This is the upper cover of a wheeled robot base; it keeps dust and hands off the electronics. Heights are from the floor, positions from the base's centre. Inside, a steel plate of 850 x 540 mm has its top at 303 mm. Four collars at (±310, ±205), 44 mm in diameter with two flats 36 mm apart, offer support at 349 mm, and a 30 mm square pad on each must pass through the cover to 353 mm, where the feet of the upper structure rest on it. Two socket panels of 58 x 36 mm end at 352 mm: one centred at (-129, -167) with its length along x, one at (-268, -150) with its length along y. Safety scanners look out at 191 mm, so nothing may hang below 205 mm. Their cases hang from the steel plate at (387, 232) and (-387, -232), from 300 down to 208 mm, and reach out to 435.4 mm from the centre along x and 280.4 mm along y. Keep within 900 x 600 mm. It carries no load but takes knocks. Volume: 20 a year.

A cover this large, at 20 a year, suits thermoforming: one simple mould and 4 mm ABS sheet, which takes knocks well. Forming stretches the sheet to about 1.65 times its area, so 4 mm leave a wall of 2.4 mm on average and less in the corners; the 3 mm drawn are nominal. Even unstretched, the top would fit into the 4 mm between collars and feet. The process asks for draft and round corners. The lower walls lean 3°, the upper ones 15°, the outer edges have 6 mm radii, and a 30 mm cove joins shoulder and platform.

The shell measures 896 x 586 mm at its rim, 207 mm above the floor, which leaves the scanners' view free. At the height of the steel plate about 15 mm remain on every side. The scanners' cases come closer, and set the size of the rim: at 300 mm the wall clears them by 4.7 mm, and the play in the windows can take 1 mm of that. A rim of 890 x 580 mm would leave only 1.7 mm, too little for a formed sheet that takes knocks. The shell's top lies from 349 to 352 mm: it rests on the collars, and the feet at 353 mm keep it from lifting without squeezing it.

The openings are routed after forming. The pads get 32 mm square windows, and the panels 61 x 39 mm ones, to allow for the scatter of a formed sheet.

The part in CadQuery (millimetres):

```python
"""Top shell."""

import math
import cadquery as cq


class BASE:
    l, w, h = 896, 586, 352


class SHELL:
    low, shoulder = 207, 312
    corner, edge = 50, 6
    top, top_corner = (780, 476), 14
    slope, cove, wall, draft = 15, 30, 3, 3


class POST:
    x, y, square = 310, 205, 30


class PANEL:
    l, w, pitch = 58, 36, 26


INTERFACES = {"Power socket": (-142, -167, 0), "Signal socket": (-268, -163, 90)}  # x and y of the plug, and the angle to the capped socket beside it
QUARTERS = ((1, 1), (-1, 1), (-1, -1), (1, -1))


def rounded(l, w, r):
    return cq.Sketch().rect(l, w).vertices().fillet(r)


POSTS = [(sx * POST.x, sy * POST.y) for sx, sy in QUARTERS]


def shell_body(wall=0, below=0):
    """The shell's outer shape, or with wall its inner one; below lengthens it past the rim."""
    rise, flare = BASE.h - SHELL.shoulder, below * math.tan(math.radians(SHELL.draft)) - wall
    spread = (rise + wall) * math.tan(math.radians(SHELL.slope)) - wall / math.cos(math.radians(SHELL.slope))
    skirt = (
        cq.Workplane("XY", origin=(0, 0, SHELL.low - below))
        .placeSketch(rounded(BASE.l + 2 * flare, BASE.w + 2 * flare, SHELL.corner + flare))
        .extrude(SHELL.shoulder - wall - SHELL.low + below, taper=SHELL.draft)
        .faces(">Z").edges().fillet(SHELL.edge - wall)
    )
    crown = (
        cq.Workplane("XY", origin=(0, 0, SHELL.shoulder - wall))
        .placeSketch(rounded(SHELL.top[0] + 2 * spread, SHELL.top[1] + 2 * spread, SHELL.top_corner + spread))
        .extrude(rise, taper=SHELL.slope)
    )
    body = skirt.union(crown).faces(">Z").edges().fillet(SHELL.edge - wall)
    shoulder = body.faces("|Z").faces(">Z[-2]").val()
    return body.newObject(shoulder.innerWires()[0].Edges()).fillet(SHELL.cove + wall)


def window(l, w, x=0, y=0):
    return (
        cq.Workplane("XY", origin=(x, y, BASE.h - 10))
        .box(l, w, 10, centered=(True, True, False))
        .edges("|Z").fillet(4)
    )


def shell_windows():
    panels = [
        window(PANEL.l + 3, PANEL.w + 3, PANEL.pitch / 2).rotate((0, 0, 0), (0, 0, 1), angle).translate((x, y, 0))
        for x, y, angle in INTERFACES.values()
    ]
    return [window(POST.square + 2, POST.square + 2, x, y) for x, y in POSTS] + panels


shell = shell_body().cut(shell_body(SHELL.wall, 1))
for opening in shell_windows():
    shell = shell.cut(opening)

result = shell
```
